The top of a robot's base joint is covered by a hood of three bonded pieces, and this is the lowest. It continues the housing's gently bellied skin, about 182 mm across at the seam's lowest point and 169 mm at the hood's light ring. The seam is a flat machined face, sloped 25°. The ring's lower face is level and lies 48 mm above the seam's middle. The ring has a spigot of about 161 mm diameter that reaches 2.5 mm down into this piece. On the seam lies a foam seal, which needs a gap of 1.6 mm. Circuit boards of 140 mm diameter stand inside. Screws in the lid press the hood down. Splashes and knocks occur. 600 a year.

This is a visible shell that takes knocks, so I mould it in PC-ABS with a 3.5 mm side wall.

It is a bellied tube, cut level at the top and at 25° below. One side is therefore about 90 mm tall and the other only about 8 mm. The belly narrows steadily toward the top, inside and out. This gives natural draft: the core leaves through the wide sloped end, and the cavity lifts off the other way.

At the seam only the outer 1 mm of the wall reaches the metal. Behind this rim the wall is cut back by 1.6 mm, which sets the seal's squeeze whatever the screws do. At the top the plain bore takes the ring's spigot with 0.45 mm of radial play, filled by the bond.

The gate sits at the seam's lowest point. The bore, about 162 mm at its narrowest, clears the boards by 11 mm all round.

CAD program (FreeCAD, mm):

```python
"""Base skirt. The origin lies on the joint's axis, 82 mm below the seam's middle; z points up, and the seam is lowest toward -x."""

import math
import FreeCAD as App
import Part
from FreeCAD import Vector

CAP_REBATE = 1.6
CAP_RIM = 1

r = 90  # outside of the ring
band = 16  # width of the ring
out = 115  # branch axis to the output flange's face
belly_r = 92
top = (83, 144)  # the cap's end: radius, height
slant = (82, 25)  # the cap's seam: height on the axis, slope
cap_side = 3.5
LIGHT_RING = (130, 140)  # on the base joint, above its branch

end = band - out
barrel = ((r, end), (belly_r, -15), top)
seam = App.Placement(Vector(0, 0, slant[0]), App.Rotation(Vector(0, 1, 0), -slant[1]))


def barrel_arc(barrel, inset=0):
    return Part.Arc(*[Vector(inset - r, 0, z) for r, z in barrel]).toShape()


def barrel_radius(barrel, z):
    circle = barrel_arc(barrel).Curve
    return math.sqrt(circle.Radius ** 2 - (z - circle.Center.z) ** 2) - circle.Center.x


def barrel_section(barrel, inset=0, high=None):
    """Half section of a bellied barrel, or of the room inside it."""
    low, high = barrel[0][1], barrel[2][1] if high is None else high
    points = [(barrel_radius(barrel, z), z) for z in (low, (low + high) / 2, high)]
    way = Part.makePolygon([
        Vector(inset - points[2][0], 0, high),
        Vector(0, 0, high),
        Vector(0, 0, low),
        Vector(inset - points[0][0], 0, low),
    ])
    return Part.Face(Part.Wire([barrel_arc(points, inset)] + way.Edges))


def revolved(face):
    return face.revolve(Vector(0, 0, 0), Vector(0, 0, 1), 360)


def below_seam(offset=0):
    """A block that fills the space under the seam, or under a plane parallel to it."""
    size = 500
    block = Part.makeBox(size, size, size, Vector(-size / 2, -size / 2, offset - size))
    return block.transformed(seam.toMatrix())


def cut_rim(cap):
    """Ends a cap at the seam, with the gasket's rebate behind its rim."""
    cap = cap.cut(below_seam())
    return cap.cut(revolved(barrel_section(barrel, CAP_RIM)).common(below_seam(CAP_REBATE)))


skirt = revolved(barrel_section(barrel, high=LIGHT_RING[0]))
skirt = skirt.cut(revolved(barrel_section(barrel, cap_side)))
skirt = cut_rim(skirt)

result = skirt.removeSplitter()
Part.show(result)
```
